- Lower body half of a 44 g folding quadcopter; 200,000 a year.
- Datum: mid-body, ground; x aft, y right, z up.
- Upper half: joins at z 19.6, outline 75 x 30.5. Its sockets, 3.1 wide, end at z 22.15; 1.4 x 6 screws, heads at z 23.5.
- Arms: axes (±25.5, ±19.3), eyes 3.1, 6 wide, z 17.7 to 21.7. Open at 58.5° to x; fold inward 119° front, 123° rear. Sprung 45° ridges beneath, 0.6 high, 3.2 to 4.4 from the axis.
- Arm loads, 19 out: 5.5 N up; 10 N past open.
- Battery 48 x 21 x 11, from the tail to x −10.5, underside z 9.6, tail lip 9 wide, 2.2 deep; 30 N push.
- Circuit board: underside z 21, screws (−12.15, ±8.4), aft part 26.4 wide.
- Camera, aimed 20° down: barrel 10.4 wide, drums 6; upright trunnions 1.53 x 4.2 to y ±9.3, centre x −32, z 14.7.
- Wi-Fi board 11 x 22: x −20, z 10.5.

Nearly everything drops in from above, so I mould this half in ABS, parted at the seam, with every pocket open along the draw and no slide. Walls are 1.1 mm.

Each pivot is a 2.9 mm boss, loose in the 3.1 mm eye. It reaches z 22.15, so the screw clamps the upper half on the boss and leaves the arm free. A short wall on the ear, from 1.7 mm along the arm's flank, is the open stop. The 10 N push puts about 63 N on it. The ridge's open groove lies 0.2 mm past that stop, which keeps the arm pressed home; a second groove marks the folded end.

Two 3.2 mm posts carry the board and stop the battery. At 15 N each, at the battery's mid-height, their feet see about 19 MPa. Side rails guide the pack and carry the board's aft part. The camera's trunnions wedge in upright slots 0.04 mm narrower, which fixes its aim. Slots in the belly cool the Wi-Fi board.

The part in CadQuery (millimetres):

```python
"""Lower shell."""

from math import cos, radians, sin, tan
import cadquery as cq

WALL = 1.1
SEAM = 19.6
BELLY = 8.5
BELLY_EDGE = 1.4
FLOOR = BELLY + WALL
SHELL_DRAFT = 1.5
NOSE, TAIL = -37.5, 37.5
WAIST = 13.0
BODY = [(NOSE - 0.2, 0, 60), (-37.0, 10.4, 1.5), (-30.4, 15.1, 2), (-8.2, 15.1, 2), (-5.2, WAIST, 1.5), (6.2, WAIST, 12), (12.8, 15.5, 14), (36.1, 13.2, 3.2), (TAIL, 5.4, 10)]
TAIL_TUCK = (35.6, 12.6, 3.2)  # the tail corner at the belly, kept full for the wall beside the battery
CHIN, CHIN_X, CHIN_RAKE = 17.7, -31.4, 25  # underside of the nose; the wall below it leans back
NOTCH_W = 10.6
PIVOT_X, PIVOT_Y = 25.5, 19.3
OPEN = 58.5  # from the body's axis
FOLD_FRONT, FOLD_REAR = 119, 123
EAR = [(16.4, 12, 0), (21.3, 23.1, 1.2), (25.0, 24.3, 1.5), (29.2, 23.0, 1.5), (31.1, 20.5, 1.1), (29.6, 12, 0)]
EAR_BOTTOM = 15.8
EAR_SEAT = 17.5
EAR_ROOF = 21.75
EAR_CHAMFER = 0.7
WINDOW_X, WINDOW_END, FRAME_W, FRAME_Y = 17.6, 28.7, 1.2, 15.5
STOP_FROM, STOP_FOOT = 1.7, 0.2  # where the open stop begins, along the arm's flank, and the chamfer at its foot
BOSS_D, BOSS_SOCKET, PILOT_D = 2.9, 0.4, 1.15
RIDGE_L, RIDGE_H, RIDGE_LAND, RIDGE_RAMP = 1.2, 0.6, 0.5, 45  # the detent's ridge
DETENT_TIP = 3.2
DETENT_PRELOAD = 0.2  # the open groove lies so far past the stop: the ridge stays on its flank, and presses the arm on the stop
ARM_W = 6.0
ARM_BOTTOM = 17.7
LENS_AT, LENS_TILT = (-32.0, 0, 14.7), 20
BARREL_W = 10.4
BARREL_UP = 4.6
BARREL_DOWN = 5.4
BARREL_R = 2.4
DRUM_END = 8.0
CHEEK_D, CHEEK_Y = 6.4, 10.8
TRUNNION_H, TRUNNION_L, CAMERA_PLAY, CAMERA_GRIP = 4.2, 1.3, 0.1, 0.04  # flat trunnions, wedged in upright slots, fix the aim
TRUNNION_W = TRUNNION_H * tan(radians(LENS_TILT))  # their diagonal lies in the parting of the camera housing's mould
PACK_L = 48
PACK_W = 21
PACK_FRONT = TAIL - PACK_L
BAY_PLAY = 0.2
BAY_SIDE = PACK_W / 2 + BAY_PLAY
PULL_NOTCH = 29.0
BOARD_Z = 21.0
POST_X = -12.15
POST_Y = 8.4
POST_D = 3.2
RIB_T = 1.05
LEDGE_X = 14.2
LEDGE_END = 13.8  # above the seam the board's ledge stops short of the upper shell's wall
FRONT_GUIDE = -3
TAIL_GUIDES = (30.5, 32.7)
RAIL_Y = 11.8
TROUGH_END = (23.0, 27.5)  # the lead trough behind each side rail ends aslant: at the floor, and at the window's sill
WIFI_X = -20
WIFI_W = 22
WIFI_Z = 10.5
BOARD_SCREW_L = 5
CORNERS = {"front left": (-1, -1, FOLD_FRONT), "front right": (-1, 1, FOLD_FRONT), "rear left": (1, -1, FOLD_REAR), "rear right": (1, 1, FOLD_REAR)}


def slope(degrees):
    return tan(radians(degrees))


def both_sides(half):
    return [*half, *((x, -y, *r) for x, y, *r in reversed(half) if y)]


def outline(corners, inset=0.0, z=0.0):
    """A wire inside corners that run clockwise, its edges moved in by inset and its corners rounded."""
    points, runs = [cq.Vector(c[0], c[1], z) for c in corners], []
    for k, corner in enumerate(corners):
        into = (points[k] - points[k - 1]).normalized()
        onward = (points[(k + 1) % len(points)] - points[k]).normalized()
        mitre = cq.Vector(into.y + onward.y, -into.x - onward.x, 0) * (1 / (1 + into.dot(onward)))
        tip, convex = points[k] + mitre * inset, 1 if into.cross(onward).z < 0 else -1
        radius = max(corner[2] - convex * inset, 0.2) if len(corner) > 2 and corner[2] else 0
        reach = radius * tan(into.getAngle(onward) / 2)
        runs.append((tip - into * reach, tip + (mitre - mitre.normalized()) * (radius * convex), tip + onward * reach) if radius else (tip,))
    edges = []
    for run, following in zip(runs, runs[1:] + runs[:1]):
        if len(run) > 1:
            edges.append(cq.Edge.makeThreePointArc(*run))
        edges.append(cq.Edge.makeLine(run[-1], following[0]))
    return cq.Wire.assembleEdges(edges)


def drafted(corners, start, end, draft=0.0, inset=0.0):
    """A prism that has its outline at height start, and narrows by the draft toward end."""
    base = outline(corners, inset, start)
    if draft:
        prism = cq.Solid.makeLoft([base, outline(corners, inset + abs(end - start) * slope(draft), end)], True)
    else:
        prism = cq.Solid.extrudeLinear(base, [], cq.Vector(0, 0, end - start))
    return cq.Workplane(obj=prism)


def rectangle(x0, x1, y0, y1, radius=0):
    return [(x0, y0, radius), (x0, y1, radius), (x1, y1, radius), (x1, y0, radius)]


def across(profile, y0, y1):
    """A side view of (x, z) corners, drawn across from y0 to y1."""
    return cq.Workplane("XZ", origin=(0, y0, 0)).polyline(profile).close().extrude(y0 - y1)


def taper(diameter, start, end, draft, at=(0, 0)):
    """An upright pin that has its diameter at height start, and narrows by the draft toward end."""
    radii = [diameter / 2, diameter / 2 - abs(end - start) * slope(draft)][:: 1 if end > start else -1]
    return cq.Workplane(obj=cq.Solid.makeCone(*radii, abs(end - start), cq.Vector(*at, min(start, end)), cq.Vector(0, 0, 1)))


def pair(shape):
    return shape.mirror("XZ", union=True)


def four(shape):
    return pair(shape.mirror("YZ", union=True))


def belly(inset=0.0):
    """The lower shell as one solid; with an inset, the room inside it, which runs on above the seam."""
    chin, chin_x = CHIN + inset, CHIN_X + inset * (1 / cos(radians(CHIN_RAKE)) - slope(CHIN_RAKE))
    tucked = both_sides([*BODY[:-2], TAIL_TUCK, BODY[-1]])
    top = outline(both_sides(BODY), inset, SEAM + inset / 10)
    bottom = outline(tucked, inset + (SEAM - BELLY - inset) * slope(SHELL_DRAFT), BELLY + inset)
    return (
        cq.Workplane(obj=cq.Solid.makeLoft([top, bottom], True))
        .cut(across([(-45, 0), (chin_x + chin * slope(CHIN_RAKE), 0), (chin_x, chin), (-45, chin)], -20, 20))
        .faces("<Z")
        .edges()
        .fillet(BELLY_EDGE - inset * 0.9)
    )


def on_flank(along):
    """A point on the outer flank of the open rear right arm."""
    c, s = cos(radians(OPEN)), sin(radians(OPEN))
    return PIVOT_X + along * c + ARM_W / 2 * s, PIVOT_Y + along * s - ARM_W / 2 * c


def ear_pocket(start, end):
    """The room in which an arm swings, from its open side to its chamfered floor; the wall that it leaves on the ear is the open stop."""
    corners, foot = [(WINDOW_X, 12), (WINDOW_X, 27), on_flank(10), on_flank(STOP_FROM), (WINDOW_END, 12)], end + STOP_FOOT
    return drafted(corners, start, foot).union(drafted(corners, foot, end, 45))


def chamfered_ear(end):
    edge = end + EAR_CHAMFER
    return drafted(EAR, SEAM, edge, SHELL_DRAFT).union(drafted(EAR, edge, end, 45, (SEAM - edge) * slope(SHELL_DRAFT)))


def window_frame(end):
    return drafted(rectangle(WINDOW_X - FRAME_W, WINDOW_X + 0.6, 13, FRAME_Y, 0.4), SEAM, end, SHELL_DRAFT)


def bay(start, top):
    """The battery's way, from start out through the tail."""
    half = BAY_SIDE + (top - FLOOR) * slope(0.6)
    return (
        cq.Workplane("YZ", origin=(start, 0, 0))
        .polyline([(-BAY_SIDE, FLOOR), (BAY_SIDE, FLOOR), (half, top), (-half, top)])
        .close()
        .extrude(60 - start)
    )


def barrel_outline():
    return rectangle(-BARREL_DOWN, BARREL_UP, -BARREL_W / 2, BARREL_W / 2, BARREL_R)


def between_cheeks():
    return drafted(rectangle(-40, -25, -DRUM_END - 0.05, DRUM_END + 0.05), LENS_AT[2] - CHEEK_D / 2 - 0.2, SEAM + 2, -0.7)


def camera_well():
    """The way down which the camera housing drops into its cradle."""
    x, _, z = LENS_AT
    half, rear = BARREL_W / 2 + CAMERA_PLAY, (x + 8 * cos(radians(LENS_TILT)), z + 8 * sin(radians(LENS_TILT)))
    # the camera's own axes: z looks out through the lens, y runs across the nose
    barrel = drafted(barrel_outline(), 0, -8, inset=-CAMERA_PLAY).rotate((0, 0, 0), (0, 1, 0), -90 - LENS_TILT).translate(LENS_AT)
    return (
        barrel
        .union(across([(x, z), rear, (rear[0], SEAM + 1), (x, SEAM + 1)], -half, half))
        .union(drafted(rectangle(x - 4, x + 6, -12, 12), z - 2, SEAM + 1, -0.7).intersect(between_cheeks()))
    )


def trunnions(width, reach):
    """A bar across the nose, tapered toward its foot; its two ends are the flat trunnions."""
    x, _, z = LENS_AT
    half, lean = width / 2, TRUNNION_H / 2 * slope(1)
    return across([(x - half + lean, z - TRUNNION_H / 2), (x + half - lean, z - TRUNNION_H / 2), (x + half + lean, z + TRUNNION_H / 2), (x - half - lean, z + TRUNNION_H / 2)], -reach, reach)


def trunnion_slots():
    x, _, z = LENS_AT
    reach, width = DRUM_END + TRUNNION_L + CAMERA_PLAY, TRUNNION_W - CAMERA_GRIP
    half, top = width / 2 + TRUNNION_H / 2 * slope(1), z + TRUNNION_H / 2
    return (
        trunnions(width, CHEEK_Y)
        .union(across([(x - half, top), (x + half, top), (x + half + 0.7, SEAM + 1), (x - half - 0.7, SEAM + 1)], -CHEEK_Y, CHEEK_Y))
        .intersect(drafted(rectangle(x - 3, x + 3, -reach, reach), z - TRUNNION_H, SEAM + 2, -0.6))
    )


def pull_notch():
    return drafted(rectangle(PULL_NOTCH, 45, -NOTCH_W / 2, NOTCH_W / 2, 3), FLOOR + 0.5, BELLY - 0.5, -3)


def battery_guides():
    """Along one side of the bay: a rail up to the board, with the rear leads' trough behind it, and ribs before and after it."""
    inner = BAY_SIDE - 0.3
    rail = drafted(rectangle(LEDGE_X - RIB_T / 2, WINDOW_END, inner, RAIL_Y), BOARD_Z, FLOOR - 0.3, -0.5)
    ledge = drafted(rectangle(LEDGE_X - RIB_T / 2, LEDGE_X + RIB_T / 2, inner, LEDGE_END), SEAM, BOARD_Z, 0.5)
    ramp = drafted([(FRONT_GUIDE - RIB_T, inner), (FRONT_GUIDE - RIB_T, WAIST), (FRONT_GUIDE + 4, WAIST), (FRONT_GUIDE - 0.6, inner)], SEAM, FLOOR - 0.3, -0.5)
    end = across([(TROUGH_END[0], FLOOR - 0.3), (WINDOW_END, FLOOR - 0.3), (WINDOW_END, EAR_SEAT), (TROUGH_END[1], EAR_SEAT)], inner, 16)
    ribs = ramp.union(end)
    for at in (LEDGE_X, *TAIL_GUIDES):
        ribs = ribs.union(drafted(rectangle(at - RIB_T / 2, at + RIB_T / 2, inner, 16), SEAM, FLOOR - 0.3, -0.5))
    return rail.union(ledge).union(ribs.intersect(belly(WALL / 2)))


def post_core():
    return taper(1.8, BELLY - 1, BOARD_Z - BOARD_SCREW_L - 1.6, 1, (POST_X, POST_Y))


def detent_ridge(longer=0.0):
    """The ridge under an arm's tongue; a longer one cuts its groove in the ear."""
    half, flank = RIDGE_LAND / 2, RIDGE_H / slope(RIDGE_RAMP)
    return (
        cq.Workplane("YZ", origin=(DETENT_TIP - longer, 0, 0))
        .polyline([(-half, ARM_BOTTOM - RIDGE_H), (half, ARM_BOTTOM - RIDGE_H), (half + flank, ARM_BOTTOM), (-half - flank, ARM_BOTTOM)])
        .close()
        .extrude(RIDGE_L + 2 * longer)
        .edges("|X")
        .edges("<Z")
        .fillet(0.15)
    )


def arm_place(corner, fold=0):
    sx, sy = CORNERS[corner][:2]
    return cq.Location(cq.Vector(sx * PIVOT_X, sy * PIVOT_Y, 0), cq.Vector(0, 0, 1), sy * (90 - sx * (90 - OPEN - fold)))


x, _, z = LENS_AT
cheek = (
    cq.Workplane("XZ", origin=(0, DRUM_END, 0))
    .moveTo(x - CHEEK_D / 2, CHIN + 0.5)
    .lineTo(x - CHEEK_D / 2, z)
    .threePointArc((x, z - CHEEK_D / 2), (x + CHEEK_D / 2, z))
    .lineTo(x + CHEEK_D / 2, CHIN + 0.5)
    .close()
    .extrude(-CHEEK_Y)
    .intersect(drafted(rectangle(-40, -25, 0, CHEEK_Y), CHIN + 1, BELLY, 1))
    .faces(">Y")
    .edges("not >Z")
    .fillet(0.6)
    .cut(between_cheeks())
)

shell = (
    belly()
    .union(four(chamfered_ear(EAR_BOTTOM)))
    .union(four(window_frame(EAR_BOTTOM + EAR_CHAMFER - 0.2)))
    .cut(belly(WALL))
    .cut(four(ear_pocket(SEAM + 1, EAR_SEAT)))
)
# battery guides, which also carry the board's rear end, and the notch for a finger under the battery
shell = shell.union(pair(battery_guides())).cut(bay(PACK_FRONT, BOARD_Z + 1)).cut(pull_notch())
# cheeks, with the camera's cradle between them
shell = shell.cut(camera_well()).union(pair(cheek)).cut(trunnion_slots())
# pivot bosses, and a groove at each end of every fold
boss = taper(BOSS_D, EAR_SEAT, EAR_ROOF + BOSS_SOCKET, 0.5, (PIVOT_X, PIVOT_Y)).faces(">Z").edges().chamfer(0.3)
shell = shell.union(four(boss))
shell = shell.cut(four(taper(PILOT_D, EAR_ROOF + BOSS_SOCKET, EAR_BOTTOM, 0.5, (PIVOT_X, PIVOT_Y))))
groove = detent_ridge(0.6).val()
for corner, (sx, sy, fold) in CORNERS.items():
    places = arm_place(corner) * cq.Location(cq.Vector(0, -sx * sy * DETENT_PRELOAD, 0)), arm_place(corner, fold)
    for place in places:
        shell = shell.cut(cq.Workplane(obj=groove.moved(place)))
# the board's posts, which also stop the battery
shell = (
    shell.union(pair(taper(POST_D, BOARD_Z, FLOOR - 0.3, -1, (POST_X, POST_Y))))
    .cut(pair(post_core()))
    .cut(pair(taper(PILOT_D, BOARD_Z, BOARD_Z - BOARD_SCREW_L - 0.5, 0.5, (POST_X, POST_Y))))
)
# stepped rests and cooling slots for the Wi-Fi module
rest = drafted(rectangle(WIFI_X - 3.5, WIFI_X + 3.5, WIFI_W / 2 - 3, WIFI_W / 2 - 3 + RIB_T), WIFI_Z, FLOOR - 0.3, -1)
side_rest = drafted(rectangle(WIFI_X - RIB_T / 2, WIFI_X + RIB_T / 2, WIFI_W / 2 + 0.2, 16), WIFI_Z + 1.5, FLOOR - 0.3, -1).intersect(belly(WALL / 2))
slots = cq.Workplane("XY", origin=(WIFI_X, 0, BELLY)).rarray(1, 2.6, 1, 5).slot2D(7, 1.1).extrude(WALL)
shell = shell.union(pair(rest)).union(pair(side_rest)).cut(slots)

result = shell
```
